- Hollow lower section of an antenna tower on a space probe; one is needed a year.
- Datum: the tower's axis and the top of the truss's head ring, which spans radii 135 to 228 mm and has eight M5 threads on radius 216, from 22.5 degrees in steps of 45.
- A flange ring with a 408 mm bore lies over this piece's foot and shares those screws.
- The next section stands on top, 335 mm up. Its rim reaches radius 170, with eight M4 screws on radius 159 at the same angles. Nobody can hold a nut inside.
- A 28 mm antenna tube and two 5 mm cables pass up the middle.
- Load: 100 N sideways, 980 mm above the top.

A closed shell is stiff for its weight, and for a single piece spinning needs only a mandrel. I use 2 mm 5052, bought annealed (temper O): the shell is nearly as deep as it is wide, and half-formed H32 sheet would be apt to crack. The stiffness is the same, and spinning hardens the wall again. The wall leans in from 195 to 175 mm inside radius, about 3.5 degrees, so the shell comes off its mandrel.

The foot turns out into a flat rim of 228 mm radius, to the edge of the truss's ring, and the flange clamps it there. The top turns in to a flat with a 100 mm bore, ample for antenna and cables. The bends have a 6 mm inside radius.

At the foot, 100 N makes 132 N m, which is under 1 MPa in the wall. Stiffness at the flat top matters more. The worst M4 screw sees 2 x 98/(8 x 0.159) = 154 N, only 16 mm inside the wall, so the flat bends little. Its holes are 5.4 mm, for clinch nuts that stay put while the next section is screwed on.

The model, in FreeCAD:

```python
"""Lower cone."""

import math
import FreeCAD as App
import Part
from FreeCAD import Vector


def sin(angle):
    return math.sin(math.radians(angle))


def cos(angle):
    return math.cos(math.radians(angle))


def turned(angle, x, y=0):
    """The point (x, y) turned about the origin."""
    return x * cos(angle) - y * sin(angle), x * sin(angle) + y * cos(angle)


CLEAR = {2.5: 2.9, 3: 3.4, 4: 4.5, 5: 5.5, 6: 6.6, 8: 9}
TIER = 650
HEIGHT = 3 * TIER
EIGHTHS = [22.5 + 45 * k for k in range(8)]  # the screws' angles, at foot and top
SKIN_T, SKIN_BEND = 2, 6
BASE_SCREW_R = 216
MID_SCREW_R = 159
MID_Z = 2285
LOWER_CONE = (195, 175, MID_Z - HEIGHT, 228, 100)  # inside radius at foot and top, height, rim radius, bore


def at_height(z, points):
    return [Vector(x, y, z) for x, y in points]


def drill(shape, places, d, depth):
    """Holes that go in along -z of each place."""
    return shape.cut([Part.makeCylinder(d / 2, depth, p - Vector(0, 0, depth)) for p in places])


def rounded_face(corners):
    """A face in the XZ plane from (x, z, corner radius)."""
    points = [Vector(x, 0, z) for x, z, _ in corners]
    bends = []
    for i, (_, _, radius) in enumerate(corners):
        p = points[i]
        if not radius:
            bends.append((p, p, p))
            continue
        back = (points[i - 1] - p).normalize()
        ahead = (points[(i + 1) % len(points)] - p).normalize()
        half_angle = back.getAngle(ahead) / 2
        reach = radius / math.tan(half_angle)
        middle = p + (back + ahead).normalize() * (radius / math.sin(half_angle) - radius)
        bends.append((p + back * reach, middle, p + ahead * reach))
    edges = []
    for i, (start, middle, end) in enumerate(bends):
        edges.append(Part.LineSegment(bends[i - 1][2], start).toShape())
        if corners[i][2]:
            edges.append(Part.Arc(start, middle, end).toShape())
    return Part.Face(Part.Wire(edges))


def cone_section(foot, top, height, rim, bore):
    """A spun cone with a flat top and a rim that stands on z = 0."""
    slope = (foot - top) / (height - 2 * SKIN_T)
    wall = SKIN_T * math.hypot(1, slope)
    inside = [(top, height - SKIN_T, SKIN_BEND), (foot + slope * SKIN_T, 0, SKIN_BEND + SKIN_T)]
    outside = [(foot + wall, SKIN_T, SKIN_BEND), (top + wall - slope * SKIN_T, height, SKIN_BEND + SKIN_T)]
    return rounded_face(
        [(bore / 2, height - SKIN_T, 0), *inside, (rim, 0, 0), (rim, SKIN_T, 0), *outside, (bore / 2, height, 0)]
    )


cone = cone_section(*LOWER_CONE).revolve(Vector(0, 0, 0), Vector(0, 0, 1), 360)
cone = drill(cone, at_height(SKIN_T, [turned(az, BASE_SCREW_R) for az in EIGHTHS]), CLEAR[5], SKIN_T)
cone = drill(cone, at_height(LOWER_CONE[2], [turned(az, MID_SCREW_R) for az in EIGHTHS]), 5.4, SKIN_T)  # for M4 clinch nuts

result = cone
Part.show(result)
```
